This is the lower half of a drone's motor pod. It holds the motor controller and, with the upper half, grips the arm. Datum: x outward from the rotor's axis, z up from the arm's axis.

The arm is a 30 mm carbon tube with a 1.5 mm wall, ending at x = -46, with a 4.1 mm hole in its underside at x = -72.5 that sets the pod upright. The controller's supply and signal leads come out of the tube's end. The upper half's plan has corners at (45, ±17), (26, ±34), (-22, ±34) and (-50, ±18.5), all but the last pair rounded to 16 mm. It sends down M3 screws at x = -83 and -62, y = ±20, and has M3 threads at (38, ±12). A 1.2 mm foam gasket lies between. The controller, 56 x 44 mm, must lose its heat downward. On four of the six pods a spray rod's flange, 23 mm in x and 35 mm in y, bolts underneath, with M3 screws at (0, ±12.5). Full thrust of 108 N bends the grip by 7.8 N m. Rain gets in and must drain. 9,000 a year.

Heat, a firm grip and thin walls together point to die-cast aluminium: A380 with 2 mm walls, drawn straight down, then drilled and tapped in a jig.

The tray is 12 mm deep and follows the upper half's plan. Its rim stays 0.4 mm below the arm's axis and only two pads in the nose touch the other half, so the screws close the clamp on the tube and not on the rim. The clamp grips more than 40 mm of tube, with ribs round its outside and 4.6 mm ears for the threads. A cast 3.9 mm pin enters the tube's hole and sets the angle.

The controller sits on the floor. Beneath it eight fins, 3 mm high, stand in the rotor's wash. Between them a pad of the same height takes the rod's flange and thickens the floor to 5 mm, enough for M3 threads. A 2.5 mm hole by the tube's end lets water out.

The model, in CadQuery:

```python
"""Pod tray."""

import math
import cadquery as cq

DRAFT = 1
CLEARANCE = {3: 3.4, 4: 4.5, 5: 5.5, 6: 6.6}
OUTER_TUBE_D, OUTER_TUBE_WALL = 30, 1.5
POD_NOSE, POD_HALF, POD_NECK, POD_CLAMP_END, POD_TUBE_END = 45, 34, -50, -91, -46
POD_BOTTOM = 12
POD_WALL = 2
POD_FIN_H = 3
POD_CLAMP_D = 35
POD_GAP = 0.4
POD_CLAMP_SCREWS = [(x, s * 20) for x in (-83, -62) for s in (1, -1)]
POD_NOSE_SCREWS = [(38, 12), (38, -12)]
POD_EAR_H, POD_NOSE_SEAT, POD_RIBS = 5, -8, (-88, -77, -72.5, -68, -57, -52.5)
POD_PIN_X, POD_PIN_D = -72.5, 4  # clocks the pod on its tube
POD_DRAIN_X = -44.5
POD_DRAIN_D = 2.5
MOUNT_SCREW_Y = 12.5


def tan(degrees):
    return math.tan(math.radians(degrees))


def revolved(profile):
    """Revolves an outline of (x, radius) about X."""
    return cq.Workplane("XZ").polyline(profile).close().revolve(360, (0, 0, 0), (1, 0, 0))


def post(places, d, z0, z1, draft=DRAFT):
    """Round bosses or holes from z0 up to z1: d across at z1, and wider toward z0 by the draft."""
    wide = d + 2 * (z1 - z0) * tan(draft)
    return (
        cq.Workplane("XY", origin=(0, 0, z0))
        .pushPoints(places)
        .circle(wide / 2)
        .extrude(z1 - z0, taper=draft)
    )


def holes(places, d, z0, z1):
    return post(places, d, z0, z1, 0)


def rounded(width, height, corner):
    return cq.Sketch().rect(width, height).vertices().fillet(corner)


POD_CORNERS, POD_ROUND = [(POD_NOSE, 17), (26, POD_HALF), (-22, POD_HALF), (POD_NECK, POD_CLAMP_D / 2 + 1)], 16


def pod_plan(inset=0):
    points = POD_CORNERS + [(x, -y) for x, y in reversed(POD_CORNERS)]
    outline = cq.Wire.makePolygon([cq.Vector(x, y, 0) for x, y in points], close=True)
    outline = outline.fillet2D(POD_ROUND, [v for v in outline.Vertices() if v.X > POD_NECK + 1])
    plan = cq.Workplane("XY").add(outline).toPending()
    return plan.offset2D(-inset) if inset else plan


def pod_tube_way(start):
    """The clamp's bore, which narrows to a way for the leads."""
    return revolved([
        (start, 0),
        (start, OUTER_TUBE_D / 2),
        (POD_TUBE_END + 1, OUTER_TUBE_D / 2),
        (POD_TUBE_END + 8, 6.5),
        (POD_TUBE_END + 8, 0),
    ])


def pod_room(depth, wall):
    return (
        pod_plan(wall)
        .extrude(-(depth - wall), taper=5)
        .faces("<Z").edges().fillet(1)
        .cut(post(POD_NOSE_SCREWS, 9, -depth, 0, 3))
        .cut(post([(x + 3.6, 1.16 * y) for x, y in POD_NOSE_SCREWS], 9, -depth, 0, 3))
    )


def pod_half(depth):
    """The lower half of a motor pod, open toward z = 0: the controller's room and half of the tube clamp. The halves touch only at two pads in the nose, so the clamp can close."""
    radius = POD_CLAMP_D / 2
    ribs = [(x + dx, radius + dr) for x in POD_RIBS for dx, dr in ((-1.2, 0), (-0.7, 1), (0.7, 1), (1.2, 0))]
    clamp = revolved([
        (POD_CLAMP_END, 0),
        (POD_CLAMP_END + 1, radius),
        *ribs,
        (POD_TUBE_END + 3, radius),
        (POD_TUBE_END + 9, 9),
        (POD_TUBE_END + 9, 0),
    ])
    ears = (
        cq.Workplane("XY", origin=((POD_CLAMP_END + POD_NECK) / 2 + 3, 0, 0))
        .placeSketch(rounded(POD_NECK - POD_CLAMP_END, 48, 4))
        .extrude(-POD_EAR_H, taper=3)
    )
    above = cq.Workplane("XY", origin=(0, 0, -POD_GAP)).box(240, 120, 40, centered=(True, True, False))
    return (
        pod_plan()
        .extrude(-depth, taper=5)
        .faces("<Z").edges().fillet(2.5)
        .union(clamp)
        .union(ears)
        .cut(above)
        .union(post(POD_NOSE_SCREWS, 6, -POD_GAP, 0, 10))
        .cut(pod_room(depth, POD_WALL))
        .cut(pod_tube_way(POD_CLAMP_END - 1))
    )


fins = (
    cq.Workplane("XY", origin=(0, 0, 0.5 - POD_BOTTOM))
    .pushPoints([(s * x, 0) for s in (1, -1) for x in (15, 20, 25, 30)])
    .rect(2.2, 40)
    .extrude(-0.5 - POD_FIN_H, taper=5)
)
mount = (
    cq.Workplane("XY", origin=(0, 0, 0.5 - POD_BOTTOM))
    .placeSketch(rounded(23.5, 37, 8))
    .extrude(-0.5 - POD_FIN_H, taper=5)
)
mount_screws = [(0, MOUNT_SCREW_Y), (0, -MOUNT_SCREW_Y)]

tray = (
    pod_half(POD_BOTTOM)
    .union(fins)
    .union(mount)
    .union(post([(POD_PIN_X, 0)], POD_PIN_D - 0.1, -OUTER_TUBE_D / 2 - 0.5, OUTER_TUBE_WALL - OUTER_TUBE_D / 2, 2))
    .cut(post(POD_NOSE_SCREWS, 6.2, -POD_BOTTOM - 1, POD_NOSE_SEAT, 3))
    .cut(holes(POD_CLAMP_SCREWS, 3, -POD_EAR_H, 0))
    .cut(holes(POD_NOSE_SCREWS, CLEARANCE[3], -POD_BOTTOM, 0))
    .cut(holes(mount_screws, 3, -POD_BOTTOM - POD_FIN_H, 0))
    .cut(holes([(POD_DRAIN_X, 0)], POD_DRAIN_D, -POD_CLAMP_D, 0))
)

result = tray
```
